Each front wheel of a robotic mower hangs on a mount that must also reveal when the nose is lifted: the wheel then tips down by 10° under its own weight.

Origin at the wheel's centre, z along the axle and outward, y up; mm.
- Axle: 12 thick, with a collar of 16 that has two flats 13 apart. The collar seats at z = −27, facing inward. An M10 nut with a 20 mm washer pulls from z = −48.
- Wheel hub: begins at z = −19.
- Mower floor: underside at y = −25, from z = −68 inward. The mount bears here when the mower stands.
- Pivot: a fixed ridge of 2 mm radius along x, at y = −30, z = −94. A post 15 across rises through its middle. It lies in a cradle 52.3 wide at its narrowest, whose outer edge, at y = −34.9, z = −72, stops the mount at 10°.
- Body wall: z = −62.6, above the floor.
- A switch in the floor at z = −74.6 reads a magnet of 6 × 3.

Load: 85 N upward at the wheel. Wet grass and grit. 40,000 a year.

The mount works as a lever: the wheel pushes up, the floor's edge holds it down, and the ridge takes the other end. So a flat tongue, 52 mm wide and 6 mm thick, reaches inward under the floor. At the floor's edge it sees 85 N × 68 mm = 5.8 N m; on 312 mm³ that is 19 MPa, modest for PA6-GF30. The tongue's root is the weaker spot: there 85 N × 62 mm = 5.3 N m passes into the housing's back, 3 mm thick, and its bottom, 2.7 mm. The bottom reaches the boss only through the sides. If these don't help, the back alone takes it: over the tongue's width it has 78 mm³ and sees about 68 MPa. Moist PA6-GF30 breaks at about 100 MPa, so the root holds once, but has too little in hand for a load that returns with every bump; a fourth rib, from the boss down to the bottom, must relieve it.

A groove of 2.1 mm radius in the tongue rocks on the ridge, and a slot 16.5 mm wide clears the post. The magnet sits in a pocket in the tongue's upper face, right under the switch, and sinks away when the wheel drops.

The axle goes through a central boss. Its flats sit in a matching seat, so it can't turn while the nut is tightened, and the nut squeezes 21 mm of solid plastic.

Round this stands a round-topped housing with 3.2 mm sides and three ribs, open to the wheel. It is drawn along the axle; slides form the tongue, its groove and the pocket.

The part in CadQuery (millimetres):

```python
"""Wheel mount. A round-topped housing that is open to the wheel. Its tongue rocks on the cradle's ridge: it bears under the floor, and drops with its magnet when the mower is lifted."""

import math
import cadquery as cq

UP = (0, 0, 1)
DOWN = (0, 0, -1)
WALL = 3.2
COVE, RIB_COVE = WALL / 2, 0.8  # the radius in an inside corner between walls, and at the root of a rib
FRONT_R = 94
FLOOR_Z = 69
BEARING = (12, 28, 8)
MOUNT_W, MOUNT_TOP, MOUNT_Z, MOUNT_FLANGE, MOUNT_NUT_Z = 66, 52, (-62, -21), 46, -48
MOUNT_SEAM = -54
TONGUE, PIVOT, RIDGE_R = (6, 26), (FLOOR_Z - FRONT_R - 5, -94), 2  # thickness and half width; y and z of the ridge that the mount rocks on
CRADLE_POST = 15
DROP_MAGNET_Z = -74.6
STUB_COLLAR = (16, -27)
STUB_FLATS = (13, -21.5)  # across them, and where they end


def level(z, depth, corner):
    """The mount's outline at height z, drawn in by depth, with its lower corners rounded by corner."""
    x, low, high = MOUNT_W / 2 - depth, FLOOR_Z - FRONT_R - TONGUE[0] - 2 + depth, MOUNT_TOP - depth
    crown = x - 1
    return (
        cq.Workplane(origin=(0, 0, z))
        .moveTo(x - corner, low)
        .radiusArc((x, low + corner), -corner)
        .lineTo(x, high - crown)
        .radiusArc((x - crown, high), -crown)
        .lineTo(crown - x, high)
        .radiusArc((-x, high - crown), -crown)
        .lineTo(-x, low + corner)
        .radiusArc((corner - x, low), -corner)
        .close()
        .val()
    )


def taper(length, draft):
    return abs(length) * math.tan(math.radians(draft))


def slab(z0, z1, depth, corner, draft=1.0):
    """The outline at z0, drafted in toward z1."""
    drawn = taper(z1 - z0, draft)
    return cq.Workplane(obj=cq.Solid.makeLoft([level(z0, depth, corner), level(z1, depth + drawn, corner - drawn)], True))


def post(at, way, d, length, draft=0.6):
    """A boss or core pin of diameter d at its tip, which widens toward its root."""
    return cq.Workplane(obj=cq.Solid.makeCone(d / 2, d / 2 + taper(length, draft), length, cq.Vector(*at), cq.Vector(*way)))


def rib(angle, start, end, root, tip, thickness=1.5):
    """A drafted rib that runs outward at that angle, of that thickness at its tip."""
    spread = 2 * taper(tip - root, 0.6)
    return (
        cq.Workplane(origin=((start + end) / 2, 0, tip))
        .rect(end - start, thickness)
        .workplane(offset=root - tip)
        .rect(end - start + spread, thickness + spread)
        .loft(ruled=True)
        .rotate((0, 0, 0), (0, 0, 1), angle)
    )


def edges_at(body, z):
    """The edges that lie at that height."""
    return body.edges().filter(lambda edge: all(abs(edge.positionAt(t).z - z) < 0.02 for t in (0, 0.5, 1)))


def within_flange(edge):
    middle = edge.positionAt(0.5)
    return math.hypot(middle.x, middle.y) < MOUNT_FLANGE - 0.1


(back, front), (y, z), (thick, wide) = MOUNT_Z, PIVOT, TONGUE
floor, half, boss, groove = FLOOR_Z - FRONT_R, MOUNT_W / 2, front - 1, RIDGE_R + 0.1

# tongue
foot = z - (floor - y)
tongue = (
    cq.Workplane(origin=(0, floor - thick, foot))
    .box(2 * wide, thick, back + 1 - foot, centered=(True, False, False))
    .edges("|X and >Y and <Z")
    .fillet(floor - y)
    .edges("|Z and <Y")
    .chamfer(RIB_COVE)
)
ridge = (
    cq.Workplane("YZ")
    .moveTo(y - 2, z - groove - 0.6)
    .lineTo(y, z - groove)
    .threePointArc((y + groove, z), (y, z + groove))
    .lineTo(y - 2, z + groove + 0.6)
    .close()
    .extrude(half, both=True)
)
slot = (
    cq.Workplane(origin=(0, floor - thick / 2, z + CRADLE_POST / 2 + 2 - 15))
    .box(CRADLE_POST + 1.5, thick + 2, 30)
    .edges("|Y")
    .fillet(8)
)
magnet = cq.Workplane("XZ", origin=(0, floor + 1, DROP_MAGNET_Z)).circle(6.05 / 2).extrude(4.2)
tongue = tongue.cut(ridge).cut(slot).cut(magnet)

# housing and flange
mount = slab(MOUNT_SEAM + 1, back, 1.1, 1.9).faces("<Z").edges().fillet(2)
mount = mount.union(slab(front, MOUNT_SEAM, 0, 3))
mount = mount.union(cq.Workplane(origin=(0, 0, front - 3)).circle(MOUNT_FLANGE).extrude(3))
mount = edges_at(mount, front - 3).filter(within_flange).fillet(COVE)
mount = mount.cut(slab(front + 1, back + 3, 3.2, 1.5 * COVE))

# bosses and ribs
mount = mount.union(post((0, 0, boss), DOWN, STUB_COLLAR[0] + 4, 25))
mount = mount.union(post((0, 0, MOUNT_NUT_Z + 3), DOWN, 31, 15.5, 1))
for angle, reach in ((90, MOUNT_TOP - 2.5), (0, half - 2.5), (180, half - 2.5)):
    mount = mount.union(rib(angle, 8, reach, back + 1, front - 4))
mount = edges_at(mount, back + 3).fillet(COVE)

mount = mount.union(tongue)
mount = mount.edges(cq.selectors.NearestToPointSelector((0, floor, back))).fillet(COVE)

# bore, nut pocket and the seat of the stub's collar
bore = cq.Workplane(origin=(0, 0, back)).circle((BEARING[0] + 0.1) / 2).extrude(50)
nut = edges_at(post((0, 0, MOUNT_NUT_Z), DOWN, 25, 16, 1), MOUNT_NUT_Z).fillet(COVE)
collar = post((0, 0, STUB_COLLAR[1]), UP, STUB_COLLAR[0] + 0.1, 5.2, 1).intersect(
    cq.Workplane(origin=(0, 0, STUB_COLLAR[1])).box(STUB_FLATS[0] + 2 * 0.08, 20, 20)
)
mount = (
    mount.cut(bore)
    .cut(post((0, 0, STUB_COLLAR[1] - 5), DOWN, BEARING[0] + 0.1, 18, 0.7))
    .cut(nut)
    .cut(collar)
)

result = mount
```
